This compound gear is the second reduction in a toy's limb drive. It turns at about 70 rpm in a greased plastic case. Lengths count from its input end, z = 0.

- It runs on a fixed 2 mm steel axle between two spacers, 4.2 mm across, at z = -0.2 and z = 9.0.
- Input: a nylon pinion of 10 teeth, module 0.5, 20°, profile shift +0.35, at 12.0 mm centre distance. It covers z = -0.2 to 5.5.
- Output: a nylon wheel of 40 teeth, module 0.5, shift -0.35, at 12.5 mm centre distance. It covers z = 5.5 to 8.5.
- Reduction at the input: 3.8 to 1.
- Torque: 30 mN m in normal running, and about 37 mN m while a child holds a limb.
- 200,000 a year.

The centre distances and the ratio give 38 teeth at the input and 10 at the output. Both mates are nylon, so this gear is acetal: unlike plastics wear less on each other. Wheel and pinion are one moulding, which leaves no joint to slip.

Ten teeth at 20° would be undercut, so the pinion is shifted out by 0.35, which thickens its roots to 0.76 mm. The wheel is shifted in by as much, to suit its own mate. At 37 mN m the pinion's teeth carry 37/2.5 = 15 N. If one tooth took that at its tip, it would see 6 × 15 × 1.125/(3 × 0.76²) = 58 MPa, close to acetal's yield of about 65, so this is the part's weak spot.

The wheel is 3 mm wide. The pinion runs on to 8.8 mm and covers its mate fully, with 0.4 mm of end play. The bore is 2.15 mm, chamfered at both ends.

CAD program (CadQuery, mm):

```python
"""Idler gear."""

import math
import cadquery as cq

MODULE = 0.5
WORM_MODULE = 0.4
BACKLASH = 0.1
WHEEL_TEETH, IDLER_TEETH, THIRD_TEETH, CRANK_TEETH = (26, 10), (38, 10), (40, 27), 33  # wheel, pinion
SHIFT = 0.35
RUN_D = 2.15
SHAFT_CHAMFER = 0.2
LEAD_IN = 0.3
WORM_R = 2.3
WORM_Z = 49
GEAR_WIDTH = 3
CRANK_Z = 12


def polar(r, angle, about=(0, 0)):
    return about[0] + r * math.cos(math.radians(angle)), about[1] + r * math.sin(math.radians(angle))


def bearing_of(a, b):
    return math.degrees(math.atan2(b[1] - a[1], b[0] - a[0]))


def centres(teeth, other):
    return MODULE * (teeth + other) / 2


CRANK_AXLE = (0, CRANK_Z)
WHEEL_AXLE = (WORM_R + WORM_MODULE * WHEEL_TEETH[0] / 2, WORM_Z)
IDLER_AXLE = polar(centres(WHEEL_TEETH[1], IDLER_TEETH[0]), 243, WHEEL_AXLE)
_near, _far, _span = centres(THIRD_TEETH[1], CRANK_TEETH), centres(IDLER_TEETH[1], THIRD_TEETH[0]), math.dist(CRANK_AXLE, IDLER_AXLE)
THIRD_AXLE = polar(_near, bearing_of(CRANK_AXLE, IDLER_AXLE) + math.degrees(math.acos((_near**2 + _span**2 - _far**2) / (2 * _near * _span))), CRANK_AXLE)
AXLES = [(WHEEL_AXLE, -7.2, 1.5), (IDLER_AXLE, -7, 1.8), (THIRD_AXLE, -1.5, 5.4)]  # with the y of the ends of each gear's hub


def mouth(d, z, way, size=LEAD_IN):
    """The lead-in of a bore along z, at its end that looks up (1) or down (-1)."""
    return cq.Solid.makeCone(d / 2 + size, d / 2 - 0.1, size + 0.1, cq.Vector(0, 0, z), cq.Vector(0, 0, -way))


def flank_points(teeth, module, shift=0):
    """(radius, half angle) along an involute tooth of 20 degrees, from its root to its tip."""
    pressure, pitch = math.radians(20), module * teeth / 2
    base, root, tip = pitch * math.cos(pressure), pitch - module * (1.25 - shift), pitch + module * (1 + shift)
    thick = module * (math.pi / 2 + 2 * shift * math.tan(pressure)) - BACKLASH / 2
    involute = lambda a: math.tan(a) - a
    half = lambda r: math.degrees(thick / 2 / pitch + involute(pressure) - involute(math.acos(min(base / r, 1))))
    radii = [root, base, (base + tip) / 2, tip] if base > root + 0.05 else [root, (root + tip) / 2, tip]
    return [(r, half(r)) for r in radii]


def spur(teeth, shift=0, module=MODULE):
    points = flank_points(teeth, module, shift)
    outline = cq.Workplane("XY")
    for k in range(teeth):
        turn = 360 * k / teeth
        left, right = ([polar(r, turn + way * half) for r, half in points] for way in (-1, 1))
        outline = outline.lineTo(*left[0]) if k else outline.moveTo(*left[0])
        if len(points) > 3:
            outline = outline.lineTo(*left[1])
        outline = outline.threePointArc(left[-2], left[-1]).lineTo(*right[-1]).threePointArc(right[-2], right[-3])
        if len(points) > 3:
            outline = outline.lineTo(*right[0])
    return outline.close()


teeth = IDLER_TEETH
shifts = (-SHIFT, SHIFT)
length = AXLES[1][2] - AXLES[1][1]
wheel_module = MODULE

result = (
    spur(teeth[0], shifts[0], wheel_module)
    .extrude(GEAR_WIDTH)
    .union(spur(teeth[1], shifts[1]).extrude(length))
    .faces(">Z")
    .workplane(origin=(0, 0, 0))
    .hole(RUN_D)
    .cut(cq.Workplane(obj=mouth(RUN_D, 0, -1, SHAFT_CHAMFER)))
    .cut(cq.Workplane(obj=mouth(RUN_D, length, 1, SHAFT_CHAMFER)))
)
```
